This part closes the open side of a plug-in surge cartridge with up to 1000 V inside.

Depths run from the cartridge's rear, heights from its middle, and "out" from the blades' centre plane toward this part.

- Body: 44.8 mm high, 53.3 mm deep, its front bowed by 2 mm. A ledge lies 0.6 mm out. From it a wall rises to 7.6 mm out, set in 1 mm at top, bottom and rear as far as depth 48.8; farther forward it is flush.
- Four barbs on top and bottom, at depths 7.2 and 41.2: 3 mm wide, 0.4 mm proud, catching face 1.9 mm out, ramp to 3.6.
- Two blades leave through top and bottom at depths 13.2 to 25.2, faces 0.6 mm out. Keep them from lifting.
- A 4 mm coil spring runs past at about depth 41 and tops out at 6.6 mm. Keep it down from 15 to 6 mm below the middle.
- The next pole's space starts 9 mm out. Behind depth 48, joints and openings stay 4.5 mm from the broad face on that side.
- 70 °C air; must not feed a flame.
- 300,000 a year.

A flat lid would put its joint at the edge of the broad face. This one is a cap: a 1.2 mm plate with a 0.9 mm skirt, 6.9 mm deep, that laps over the body's wall at top, bottom and rear. The joint then lies 8.1 mm from the broad face. At the front the body's wall is flush, so the skirt stops there and the plate alone covers it, with the joint 1.2 mm from the broad face.

The skirt's rim ends 0.1 mm above the blades and shuts them into their slots.

Four eyes, 3.4 × 2 mm, snap over the barbs. The skirt has to spread 0.3 mm, a strain of about 1.5 × 0.9 × 0.3 / 5.8² = 1.2 %, acceptable for a single closing. The rear pair, nearer the skirt's corners, strains it more and is to be tested. The eyes stay 5 mm from the broad face.

Inside, a rib 0.8 mm high stands 0.2 mm over the spring, which would otherwise have 1 mm to ride up.

Glass-filled PBT of V0 grade insulates and stays stiff at 70 °C. It is injection moulded, opening across the plate, with a side core at top and bottom for the eyes.

CAD program (build123d, mm):

```python
"""Cartridge cover. A cap: its skirt laps 7 over the body's wall, so the flank has no seam, and it holds the blades down.

The brief's "out" is -x here, its depth is y - 8.8, and its height is z.
"""

from math import cos, radians, tan
from build123d import *

PITCH = 18
HALF = PITCH / 2
RIB = 1.2
DRAFT = 0.5
PLAY = 0.2
FIT = 0.1
BAY_FLOOR, BAY_HALF = 8.8, 22.6
CART_HALF, CART_TOP = HALF - PLAY, BAY_HALF - PLAY  # nose 45 high, DIN 43880
CART_FRONT, CART_BULGE = 62.1, 2
CART_FLOOR = 1.2
CART_INSIDE = CART_HALF - CART_FLOOR
LEDGE, SKIRT_T, SKIRT_END = -0.6, 0.9, 57.5
SNAP_Y = (16, 50)
SNAP_W = 3
SNAP_X = (-3.6, -1.9)
PIVOT_Y = 13.5
TRIP = 28
ARM_Z = (2.3, 6.5)
POST_D = 2.4
ANCHOR_Y = 49.8
ANCHOR_Z = (ARM_Z[0] - POST_D / 2) / cos(radians(TRIP)) - (ANCHOR_Y - PIVOT_Y) * tan(radians(TRIP))  # height of the body's post that holds the spring's lower end
KEEPER_Z, KEEPER_H = (ANCHOR_Z + 2.5, -6), 0.8


def span(u0, u1, v0, v1, r=0, mode=Mode.ADD):
    """A rectangle between two pairs of sizes."""
    with Locations(((u0 + u1) / 2, (v0 + v1) / 2)):
        if r:
            RectangleRounded(abs(u1 - u0), abs(v1 - v0), r, mode=mode)
        else:
            Rectangle(abs(u1 - u0), abs(v1 - v0), mode=mode)


def side(x):
    """The plane of a sketch in y and z."""
    return Plane.YZ.offset(x)


def extrude_drafted(amount, mode=Mode.ADD):
    """Extrudes a side sketch along x, the way that the piece's mould opens, narrowing by the draft."""
    for prism in extrude(amount=amount, dir=(1, 0, 0), mode=Mode.PRIVATE).solids():
        ends = prism.faces().filter_by(Plane.YZ).sort_by(Axis.X)
        root = Plane(ends[0 if amount > 0 else -1].center(), z_dir=(amount, 0, 0))
        add(prism.draft(prism.faces() - ends, root, DRAFT), mode=mode)


def sketch_cartridge(inset=0, front_inset=0, mode=Mode.ADD):
    """The side of a cartridge, or a line that lies so far inside it."""
    top, front = CART_TOP - inset, CART_FRONT - front_inset
    with BuildLine(mode=Mode.PRIVATE) as edge:
        Polyline((front - CART_BULGE, top), (BAY_FLOOR + inset, top), (BAY_FLOOR + inset, -top), (front - CART_BULGE, -top))
        ThreePointArc((front - CART_BULGE, -top), (front, 0), (front - CART_BULGE, top))
    face = Face(edge.wire())
    add(face.fillet_2d(0.5 if inset else 1, face.vertices()), mode=mode)


def sketch_skirt(more=0):
    """The band along the top, the back and the bottom in which the cover laps over the body."""
    span(BAY_FLOOR - 1, SKIRT_END + more, -CART_TOP - 1, CART_TOP + 1)
    span(BAY_FLOOR + SKIRT_T + more, CART_FRONT, SKIRT_T + more - CART_TOP, CART_TOP - SKIRT_T - more, 0.5, Mode.SUBTRACT)


def sketch_snap_eyes():
    for y in SNAP_Y:
        span(SNAP_X[0] - PLAY, SNAP_X[1] + FIT, y - SNAP_W / 2 - PLAY, y + SNAP_W / 2 + PLAY)


with BuildPart() as cover:
    with BuildSketch(side(LEDGE - FIT)):
        sketch_cartridge()
    extrude_drafted(-CART_HALF - LEDGE + FIT)
    with BuildSketch(mode=Mode.PRIVATE) as skirt:
        sketch_skirt()
    with BuildSketch(side(LEDGE - FIT)):
        span(BAY_FLOOR, CART_FRONT + 1, -CART_TOP - 1, CART_TOP + 1)
        add(skirt.sketch, mode=Mode.SUBTRACT)
    extrude_drafted(-CART_INSIDE - LEDGE + FIT, Mode.SUBTRACT)
    with BuildSketch():
        sketch_snap_eyes()
    extrude(amount=CART_TOP + 1, both=True, mode=Mode.SUBTRACT)
    with BuildSketch(side(-CART_INSIDE)):  # keeps the spring's loops down on their posts
        span(ANCHOR_Y - RIB / 2, ANCHOR_Y + RIB / 2, *KEEPER_Z)
    extrude_drafted(KEEPER_H)

result = cover.part
```
